Where a model car servo's lead leaves its case, something must seal the opening and stop the lead from kinking. Datum: the lead's middle at the wall's outer face, x outward.

- Wall: 1.7 mm thick, with a notch 7 mm wide at its open lower side and 5.2 mm high, sides leaning in 3°. The lead passes at mid height. A cover closes the notch from below and presses on whatever is in it.
- Lead: three cores side by side, 1.25 mm each, 1.3 mm apart.
- Inside the case, a circuit board lies 4.1 mm below the lead's middle.
- Outside, it may stand out 5 mm at most.
- The lead is tugged and bent in use.
- Dust, grit, and petrol and oil mist.
- Needed: 20,000 a year.

Petrol and oil mist rule out natural rubber, so this is nitrile, moulded to shape.

The neck is 7.6 x 5.8 mm, which is 0.6 mm larger each way than the notch. When the cover closes, the neck is squeezed, seals against the wall and grips the lead. Its sides lean in like the notch's, so it seats as it is pushed up from below.

A flange 1 mm thick on each side of the wall, 8.6 x 6.8 mm, keeps it from being pulled out or pushed in. The neck between them is 1.8 mm long for the 1.7 mm wall. The inner flange reaches 3.4 mm below the lead's middle and so clears the board by 0.7 mm.

Outside, a tapering boot 3 mm long spreads the lead's bend. With the flange it stands out 4 mm.

The slot through it is 3.9 x 1.3 mm, a close fit on the three cores before the squeeze.

The part in CadQuery (millimetres):

```python
"""Strain relief. Its origin is the lead's middle, in the outer face of the case."""

import math

import cadquery as cq

WALL = 1.7
CORE_PITCH = 1.3
RELIEF_NECK_W, RELIEF_NECK_H, RELIEF_FLANGE, RELIEF_FLANGE_T, RELIEF_BOOT_L, RELIEF_SQUEEZE = 7, 5.2, 0.8, 1, 3, 0.6  # closing the case squeezes the neck onto the lead

flange = RELIEF_NECK_W + 2 * RELIEF_FLANGE, RELIEF_NECK_H + 2 * RELIEF_FLANGE
neck_l = WALL + 0.1
neck_w, neck_h = RELIEF_NECK_W + RELIEF_SQUEEZE, RELIEF_NECK_H + RELIEF_SQUEEZE
neck_top_w = neck_w - 2 * neck_h / math.tan(math.radians(87))

neck = (
    cq.Workplane("YZ")
    .polyline([
        (-neck_w / 2, -neck_h / 2),
        (neck_w / 2, -neck_h / 2),
        (neck_top_w / 2, neck_h / 2),
        (-neck_top_w / 2, neck_h / 2),
    ])
    .close()
    .extrude(-neck_l)
)
flange_sketch = cq.Sketch().rect(*flange).vertices().fillet(RELIEF_FLANGE).reset()
outer_flange = cq.Workplane("YZ").placeSketch(flange_sketch).extrude(RELIEF_FLANGE_T)
inner_flange = outer_flange.translate((-neck_l - RELIEF_FLANGE_T, 0, 0))
boot = (
    cq.Workplane("YZ")
    .workplane(offset=RELIEF_FLANGE_T)
    .placeSketch(cq.Sketch().rect(RELIEF_NECK_W + 0.4, RELIEF_NECK_H).vertices().fillet(2).reset())
    .extrude(RELIEF_BOOT_L, taper=10)
)
lead = (
    cq.Workplane("YZ")
    .slot2D(3 * CORE_PITCH, CORE_PITCH)
    .extrude(RELIEF_BOOT_L + RELIEF_FLANGE_T, both=True)
)

result = neck.union(outer_flange).union(inner_flange).union(boot).cut(lead)
```
